The swivel of a powder monitor screws onto a riser pipe and must be fixed there facing straight ahead, wherever its thread happens to stop. Design the part that locks it.

Interfaces, measured down from the swivel's lower end face:
- The riser is stainless steel with an M80 × 2 outside thread, which runs on for 14 mm below the face.
- The swivel's end face is 96 mm across outside and 80 mm inside.
- Above the face, the swivel's own thread grips the riser over 15 mm, in anaerobic pipe sealant. An M6 set screw in its wall bears on the riser too.

What it must do:
- Hold the swivel against 150 N m about the pipe's axis.
- Be tightened and released with a common hand tool, where there is little room to swing it.
- Live outdoors, in spray and powder.

One per robot, 50 robots a year.

A jam nut suits a thread that may stop anywhere: it is run up against the swivel and tightened. I turn it from 6061 tube, which is light and less likely to seize on stainless thread than stainless would be. In spray, aluminium corrodes against stainless and can seize that way too, so the gap under the tightened ring is packed with waterproof grease.

It is 12 mm high, which gives six turns of thread and leaves 2 mm of the riser's thread spare. The outside is 96 mm, flush with the swivel. With friction of 0.15 on the end face alone, 150 N m needs 150 / (0.15 × 0.044) = 23 kN. The thread then shears at about 15 MPa over half its cylinder, so aluminium is enough.

By hand, the ring doesn't get there. With the same friction in its thread, 23 kN takes about 310 N m at the spanner, or 1 kN on a 300 mm handle. A hard pull of 400 N gives 120 N m and 8.7 kN, which holds 58 N m on the end face and about as much in the swivel's thread: 115 N m in all, 35 short. So the ring keeps the swivel straight while the sealant in the swivel's thread cures, and the sealant carries the load: 150 N m at a radius of 40 mm is 3.75 kN, or 1 MPa over 15 mm of thread. It must be a medium-strength grade, good for about 5 MPa, put on with activator and cured before the monitor is used. I don't count the set screw.

Four 6 mm holes in the rim, 90° apart, take a hook spanner. Two holes 90° apart would leave 270° of the rim without one, and where the spanner reaches only half the rim, both would be out of reach one time in four. With four, that half always holds at least one, wherever the ring stops. They are 4 mm deep, and their points stop short of the thread.

CAD program (build123d, mm):

```python
"""Lock ring. z runs up from its lower face; the swivel's end face lies at z = 12."""

import math
from typing import NamedTuple
from build123d import *

class Bore(NamedTuple):
    """A drilled hole; with a pitch, a tapped one. depth is the length at full diameter."""

    at: tuple
    along: tuple
    d: float
    depth: float
    pitch: float = 0
    through: bool = False


def polar(r, angle):
    return r * math.cos(math.radians(angle)), r * math.sin(math.radians(angle))


def radial(r, z, angles, d, depth, pitch=0, through=True):
    return [Bore((*polar(r, a), z), (*polar(-1, a), 0), d, depth, pitch, through) for a in angles]


LOCK_RING_D = 96
LOCK_RING_T = 12


def rounded(corners):
    """A polygon of corners (x, y) or (x, y, radius)."""
    points, runs = [Vector(c[0], c[1]) for c in corners], []
    for k, corner in enumerate(corners):
        p = points[k]
        if len(corner) == 2:
            runs.append((p,))
            continue
        a, b = (points[k - 1] - p).normalized(), (points[(k + 1) % len(points)] - p).normalized()
        half, r = math.acos(a.dot(b)) / 2, corner[2]
        runs.append((p + a * (r / math.tan(half)), p + (a + b).normalized() * (r / math.sin(half) - r), p + b * (r / math.tan(half))))
    edges = []
    for run, following in zip(runs, runs[1:] + runs[:1]):
        edges += [Edge.make_three_point_arc(*run)] if len(run) == 3 else []
        edges.append(Edge.make_line(run[-1], following[0]))
    face = Face(Wire(edges))
    return face if face.normal_at().Z > 0 else -face


def flank(steps, sign, edge, walls):
    """One side of a turned section, with a chamfer on each corner that looks toward an end."""
    points = []
    for step in steps:
        points += [p for p in ((step[0] / 2, step[1]), ((step[3] if len(step) > 3 else step[0]) / 2, step[2])) if p not in points]
    ends = [(points[0][0] - sign * walls[0], points[0][1]), *points, (points[-1][0] - sign * walls[1], points[-1][1])]
    out = []
    for k, (before, (r, z), after) in enumerate(zip(ends, points, ends[2:])):
        c = min(edge, 0.35 * math.dist(before, (r, z)), 0.35 * math.dist(after, (r, z)))
        if c > 0.2 and before[1] == z and after[0] == r and all(sign * (r - p[0]) > 0 for p in points[:k]):
            out += [(r - sign * c, z), (r, z + c)]
        elif c > 0.2 and after[1] == z and before[0] == r and all(sign * (r - p[0]) > 0 for p in points[k + 1:]):
            out += [(r, z - c), (r - sign * c, z)]
        else:
            out.append((r, z))
    return out


def turned(outside, inside=0, edge=0.6):
    """The half section of a turned piece. inside: its steps, or one bore right through."""
    low, high = outside[0][1], outside[-1][2]
    if not inside:
        return Plane.XZ * rounded([(0, low), *flank(outside, 1, edge, (9, 9)), (0, high)])
    inside = inside if isinstance(inside, list) else [(inside, low, high)]
    last = lambda steps: steps[-1][3] if len(steps[-1]) > 3 else steps[-1][0]
    walls = (outside[0][0] - inside[0][0]) / 2, (last(outside) - last(inside)) / 2
    floor = [(0, high), (0, inside[-1][2])] if inside[-1][2] < high else []
    return Plane.XZ * rounded(flank(outside, 1, edge, walls) + floor + flank(inside, -1, edge, (walls[0], 0 if floor else walls[1]))[::-1])


def bore(holes):
    """Cuts drilled and tapped holes from the piece in hand; blind ones end in the drill's point."""
    tools = []
    for h in holes:
        core, deep = (h.d - h.pitch) / 2, h.depth + 3 * h.pitch
        end = [(0, h.depth)] if h.through else [(core, h.depth), (core, deep)] * bool(h.pitch) + [(0, deep + 0.6 * core)]
        tools.append(Plane(h.at, z_dir=h.along) * Solid.revolve(Plane.XZ * rounded([(0, 0), (h.d / 2, 0), (h.d / 2, h.depth), *end]), 360, Axis.Z))
    if tools:
        add(tools, mode=Mode.SUBTRACT)


LOCK_RING_HOLES = radial(LOCK_RING_D / 2, LOCK_RING_T / 2, (0, 90, 180, 270), 6, 4, through=False)  # a hook spanner reaches one wherever the ring stops
outside = [(LOCK_RING_D, 0, LOCK_RING_T)]
inside = 80
holes = LOCK_RING_HOLES
edge = 1

with BuildPart() as piece:
    revolve(turned(outside, inside, edge), Axis.Z)
    bore(holes)

result = piece.part
```
